- Lever on a servo that opens and shuts a robot gripper through a short link.
- Datum: servo shaft, seen from above, x forward; mm.
- Horn: two opposite arms reaching 16.5, with a 2.2 mm tapping screw in each at 12.5. The crank lies flat on the horn's outer face. The horn's centre screw, head 4 across, is driven after the crank is on.
- The link has 20.7 between its holes. Its far end moves a jaw lever of 9.2 radius round (35, −9), from 1.7° to the left of straight ahead to 75° to the right.
- The near end turns on an M3 screw that ends in the crank.
- Room: 7.6 from the horn's face down to the desk, screws included.
- Load: 0.15 N·m at stall.
- Yearly number: 3,000.

The jaw must swing through 77°. With 35 mm between shaft and pin, the crank does this in 18°, from about 37.5° to 55.5° right of straight ahead. The gripper opens quickly, at the cost of grip force.

It is a flat lever of 3 mm acrylic, laser-cut and 7.8 mm wide. A tail with a round end runs back 17.4 mm, to take the horn's second screw. The slots for the two screws are 6.6 × 2.4 mm.

A hole of 7.2 mm in the 11.8 mm hub lets the centre screw and its driver through.

The link's screw forms its thread in a 2.6 mm hole at the far end.

The highest bending stress is at the front horn screw. The link pushes across the crank with 0.15 / 0.035 = 4.3 N, 22.5 mm away, which makes 96 N·mm on a section modulus of 29.5 mm³, or 3.3 MPa.

CAD program (CadQuery, mm):

```python
"""Claw crank. The servo shaft is at the origin; x runs along the crank to the link's screw, not forward."""

import cadquery as cq

T = 3  # thickness of the sheet, which may be 2.8 to 3.2
PLAY = 0.2  # added to the horn's diameter for the hole in the middle
PILOT = 2.6  # an M3 screw forms its own thread
HORN_D = 7
HORN_SCREW_R = 12.5
HORN_SLOT_L, HORN_SLOT_W = 6.6, 2.4
LEVER_W = 7.8
LEVER_TAIL = 13.5
SMALL_HUB_D = 11.8
CLAW_CRANK = 35


def strip(start, end, width):
    return (
        cq.Workplane("XY")
        .center((start + end) / 2, 0)
        .slot2D(abs(end - start) + width, width)
        .extrude(T)
    )


def hub_corners(diameter):
    """Where a bar's edges run into its hub."""
    r = diameter / 2
    return cq.selectors.BoxSelector((-r, -r, 0), (r, r, T))


crank = (
    cq.Workplane("XY")
    .circle(SMALL_HUB_D / 2)
    .extrude(T)
    .union(strip(-LEVER_TAIL, CLAW_CRANK, LEVER_W))
    .edges("|Z")
    .edges(hub_corners(SMALL_HUB_D))
    .fillet(8)
)

# Hole for the horn's centre screw and its driver, and a slot for each of the horn's tapping screws.
crank = (
    crank.faces(">Z")
    .workplane(origin=(0, 0, T))
    .hole(HORN_D + PLAY)
    .pushPoints([(HORN_SCREW_R, 0), (-HORN_SCREW_R, 0)])
    .slot2D(HORN_SLOT_L, HORN_SLOT_W)
    .cutThruAll()
    .pushPoints([(CLAW_CRANK, 0)])
    .hole(PILOT)
)

result = crank
```
